Under a transformer's cover, a porcelain sleeve is drawn up against a flat steel plate by the neutral terminal's stem, and something must lie between the two so that the porcelain does not crack on a high spot. The sleeve's upper rim is a flat ring, 56 inside and 84 outside, concentric with a 56 hole in the plate, through which a 52 spigot passes. The piece works in mineral oil at up to 100 C with oil on both sides, so it has nothing to seal; it must hold its thickness under a lasting clamp load, and 200 are needed a year.

This is a bearing layer and no seal, so it can be harder than rubber. Pressboard gives enough to bed a fired rim on steel, stands hot oil, and creeps far less than rubber under a lasting load, so the terminal stays tight.

The ring is 2 thick and 88 outside. That is 2 more than the porcelain all round, so the rim stays covered even if the ring sits a little off centre. The bore of 55.5 supports the rim right to its inner edge, and still clears the 52 spigot by 1.75 all round.

It is glued to the porcelain, because it is fitted from below and would otherwise drop before the nut is tight. One to a transformer does not pay for a die, so it is laser-cut from sheet.

The model, in build123d:

```python
"""Neutral cushion."""

from types import SimpleNamespace
from build123d import *

NEUTRAL = SimpleNamespace(stem=30, pitch=2, hole=56, foot=88, neck=66, height=95, cap=62, nut=41, nut_h=12, collar=56, palm=50,
                          sleeve=48, sleeve_h=50, flag=100, flag_h=80, flag_t=12, across=50, link=50, palm_ys=(0,))
CUSHION_T = 2
d = NEUTRAL.foot
bore = NEUTRAL.hole - 0.5
h = CUSHION_T
holes = ()

with BuildPart() as part:
    with BuildSketch():
        Circle(d / 2)
        if bore:
            Circle(bore / 2, mode=Mode.SUBTRACT)
        for x, y, hole in holes:
            with Locations((x, y)):
                Circle(hole / 2, mode=Mode.SUBTRACT)
    extrude(amount=h)

result = part.part
```
